This lower half of a check valve stands on a vacuum pump's deck and keeps tank water out of the user's flask. Measure up from the deck, in mm. The deck is 3 thick, with a 4 mm hole on the valve's axis, reached from below. Air arrives from the side at 15, through a hose of 5 bore and 9 outside. The valve's upper half joins at 24, with an M12x1 female thread 6.5 deep and a 12 x 1.5 O-ring in its mouth; its roof is at 42. Between them a 0.3 g rubber plug must close by its own weight and lift 2. It is a disc 7.6 across and 2.5 thick, with four legs that reach 3.5 above and below it and leave 7 clear between them. Lifting it may cost at most 0.3 kPa. Ethanol vapour passes through. Make 10,000 a year, two per pump.

The plug's weight decides the bore. At 4.2 mm, 0.3 g on 13.9 mm² costs 0.0029 N / 13.9 mm² = 0.2 kPa, inside the limit. The bore ends in a nose 6 mm across, which gives the rubber a narrow ring to seal on and fits between the plug's legs. The nose's top is 34 mm above the deck, so the legs have 2 mm to rise before they meet the roof. It stands 4 mm above the thread, which keeps the 3.5 mm legs off the shoulder. Below, an 8.5 mm stem ends in a 17 mm foot that holds the valve upright. A screw from under the deck enters a blind hole, and 2 mm of solid plastic separates that hole from the air passage, so it can't leak. The side barb has two 6 mm crests. The part is injection moulded in PP, which stands ethanol vapour, in a tool split along barb and thread.

The model, in build123d:

```python
"""Check valve seat, drawn upside down: z runs downward from the joint with the upper half, and the deck's top is at z = 24."""

from build123d import *

JOINT_D = 18
JOINT_L = 9
COLLAR = 3
CHECK_FOOT = 24
CHECK_INLET = 9
CHECK_D = 19
CHECK_THREAD = 12
CHECK_SPIGOT = 6
CHECK_NOSE = 4
SMALL_BARB = (5, 6, 11)
SMALL_BORE = 3
BARB_L = SMALL_BARB[2]
SCREW_L = 13
PILOT = 2.7
BOSS_D = 7.5


def turned(points):
    """A round body from its outline (radius, z), closed along the axis."""
    with BuildPart() as body:
        with BuildSketch(Plane.XZ):
            with BuildLine():
                Polyline((0, points[0][1]), *points, (0, points[-1][1]), close=True)
            make_face()
        revolve(axis=Axis.Z)
    return body.part


def barb(z, way=1, size=SMALL_BARB):
    """Outline of a hose barb with two crests, from its root at z to its tip."""
    hose, crest, length = size
    root = 1.03 * hose
    return [(d / 2, z + way * f * length) for d, f in ((root, 0), (root, 0.25), (crest, 0.37), (root, 0.6), (crest, 0.72), (hose, 1))]


def spigot(z, way, d=JOINT_D, length=JOINT_L):
    """Outline of a male thread, from its shoulder at z."""
    return [(d / 2, z), (d / 2, z + way * (length - 0.7)), (d / 2 - 0.7, z + way * length)]


SIDEWAYS = Rot(0, 90, 0)
INLET_ROOT = 5.5
SEAT_BORE = [(2.1, -CHECK_SPIGOT - CHECK_NOSE), (1.9, CHECK_INLET + 2)]
SEAT_PILOT = [(PILOT / 2 + 0.05, CHECK_FOOT), (PILOT / 2 - 0.05, CHECK_FOOT - SCREW_L + 2)]
SEAT_INLET, INLET_BORE = Pos(0, 0, CHECK_INLET) * SIDEWAYS, [(SMALL_BORE / 2 + 0.1, INLET_ROOT + BARB_L), (SMALL_BORE / 2 - 0.05, 0)]

collar, stem = CHECK_D / 2 - 1, BOSS_D / 2 + 0.5
with BuildPart() as seat:  # the plug lies on its nose; its foot is screwed to the deck
    add(turned([(3, -CHECK_SPIGOT - CHECK_NOSE), (3.2, -CHECK_SPIGOT), *spigot(0, -1, CHECK_THREAD, CHECK_SPIGOT)[::-1], (collar, 0), (collar, 2), (stem, COLLAR), (stem, CHECK_FOOT - COLLAR), (collar, CHECK_FOOT - 2), (collar, CHECK_FOOT)]))
    with Locations(SEAT_INLET):
        add(turned([(3.2, 0), (3.2, INLET_ROOT), *barb(INLET_ROOT)]))
        add(turned(INLET_BORE), mode=Mode.SUBTRACT)
    add([turned(SEAT_BORE), turned(SEAT_PILOT)], mode=Mode.SUBTRACT)

result = seat.part
```
